A reversing motor in a pool cleaning robot has one of these at each end of its shaft. Whichever pushes outward makes the jet, while the other idles. The same piece should fit both ends.

- Duty: 10 m³/h against about 0.02 bar at 3,000 rpm. Motor torque 0.12 N m, peak 0.3 N m at a stall.
- Shaft end: Ø4 with a flat 1.5 mm from the axis. An M4 lock nut clamps the piece between two Ø9 washers, which stand 12 mm apart.
- Duct round it: bore Ø64.3.
- Seen from its own end of the shaft, it must push water toward the viewer when it turns clockwise.
- Chlorinated water with fine grit.
- 60,000 a year.

Pitch follows from the flow. At 50 turns a second, 38 mm of pitch advances 1.9 m/s; over the 2,900 mm² between hub and tip that is 20 m³/h. The duty needs half of this, which leaves room for slip against the pressure.

The piece is moulded in glass-filled PP, stiff enough for thin blades and safe in pool water. Three blades reach Ø62, about 1.2 mm short of the duct. They thin from some 2.4 mm at the hub to 1.9 mm at the tip.

The hub is 12 mm long to fill the space between the washers. Its D-shaped bore has 0.04 mm of clearance at its middle and takes the torque on the flat, helped by the nut's clamping.

Three small ribs stand on the hub between the blades. One takes the gate, so that its scar lies clear of the washer; the other two keep the balance.

The model, in FreeCAD:

```python
"""Propeller. It sits on the flat of the shaft's nose, and the nut clamps it between two washers against the shaft's shoulder."""

import math
import FreeCAD as App
import Part
from FreeCAD import Vector

UP = Vector(0, 0, 1)
SHAFT_NOSE_D = 4
SHAFT_FLAT = 1.5
PROP_L = 12
PROP_R = 31
PROP_PITCH = 38
BLADES = 3
BLADE_T = 1.8
HUB_RIB_R, HUB_RIB_TURN, HUB_RIB_FOOT = 6, 67, 0.5


def slope(degrees):
    return math.tan(math.radians(degrees))


def rounded_rectangle(width, depth, radius, at):
    """The outline of a width x depth rectangle with round corners, centred on at."""
    x, y = width / 2, depth / 2
    cx, cy = x - radius, y - radius
    k = radius * math.sqrt(0.5)
    edges = [
        Part.LineSegment(Vector(-cx, -y, 0), Vector(cx, -y, 0)),
        Part.Arc(Vector(cx, -y, 0), Vector(cx + k, -cy - k, 0), Vector(x, -cy, 0)),
        Part.LineSegment(Vector(x, -cy, 0), Vector(x, cy, 0)),
        Part.Arc(Vector(x, cy, 0), Vector(cx + k, cy + k, 0), Vector(cx, y, 0)),
        Part.LineSegment(Vector(cx, y, 0), Vector(-cx, y, 0)),
        Part.Arc(Vector(-cx, y, 0), Vector(-cx - k, cy + k, 0), Vector(-x, cy, 0)),
        Part.LineSegment(Vector(-x, cy, 0), Vector(-x, -cy, 0)),
        Part.Arc(Vector(-x, -cy, 0), Vector(-cx - k, -cy - k, 0), Vector(-cx, -y, 0)),
    ]
    wire = Part.Wire([edge.toShape() for edge in edges])
    wire.translate(at)
    return wire


def rib(at, width, depth, length, draft, radius):
    """An upright rib of width x depth at its foot, which narrows upwards by the draft."""
    inset = length * slope(draft)
    foot = rounded_rectangle(width, depth, radius, at)
    top = rounded_rectangle(width - 2 * inset, depth - 2 * inset, radius - inset, at + UP * length)
    return Part.makeLoft([foot, top], True, True)


def turned(profile):
    """The (radius, height) outline revolved about z."""
    points = [Vector(r, 0, z) for r, z in profile]
    face = Part.Face(Part.makePolygon(points + points[:1]))
    return face.revolve(Vector(0, 0, 0), UP, 360)


def helix_point(turn, r, z):
    """A point on the radial plane of a right-handed blade at that angle."""
    a = math.radians(turn)
    return Vector(r * math.cos(a), r * math.sin(a), PROP_L / 2 + PROP_PITCH * turn / 360 + z)


def bore_outline(grow, z):
    """The shaft's D outline at height z, grown all round."""
    r = SHAFT_NOSE_D / 2 + 0.04 + grow
    flat = SHAFT_FLAT + 0.04 + grow
    x = math.sqrt(r**2 - flat**2)
    left, right = Vector(-x, flat, z), Vector(x, flat, z)
    return Part.Wire([
        Part.Arc(left, Vector(0, -r, z), right).toShape(),
        Part.LineSegment(right, left).toShape(),
    ])


def polar(shape, start=0):
    """Copies of the shape about z, one per blade."""
    return [shape.rotated(Vector(0, 0, 0), UP, start + i * 360 / BLADES) for i in range(BLADES)]


sections = []
for turn, reach, full in ((-32, 0.8, 0.5), (-18, 1.03, 0.9), (0, 1.06, 1), (18, 1.03, 0.9), (32, 0.8, 0.5)):
    root, tip = full * BLADE_T, full * BLADE_T * 0.5
    outline = ((4.5, -root), (reach * PROP_R, -tip), (reach * PROP_R, tip), (4.5, root))
    points = [helix_point(turn, r, z) for r, z in outline]
    sections.append(Part.makePolygon(points + points[:1]))
blade = Part.makeLoft(sections, True, False, False, 8)
# the cylinder's seam faces away from the blade
blade = blade.common(Part.makeCylinder(PROP_R, PROP_L).rotated(Vector(0, 0, 0), UP, 180))

hub = turned([(0, 0), (5.6, 0), (5.8, PROP_L / 2), (5.6, PROP_L), (0, PROP_L)])
hub = hub.rotated(Vector(0, 0, 0), UP, HUB_RIB_TURN)  # the seam lies under a rib
propeller = hub.fuse(polar(blade))
# one of these ribs takes the gate, clear of the washer; the others balance it
hub_rib = rib(Vector(HUB_RIB_R - 1, 0, HUB_RIB_FOOT), 4.6, 2.4, PROP_L - HUB_RIB_FOOT, 0.5, 1)
propeller = propeller.fuse(polar(hub_rib, HUB_RIB_TURN)).removeSplitter()

middle = bore_outline(0, PROP_L / 2)
for z in (0, PROP_L):
    end = bore_outline(PROP_L / 2 * slope(0.55), z)
    propeller = propeller.cut(Part.makeLoft([middle, end], True, True))

result = propeller
Part.show(result)
```
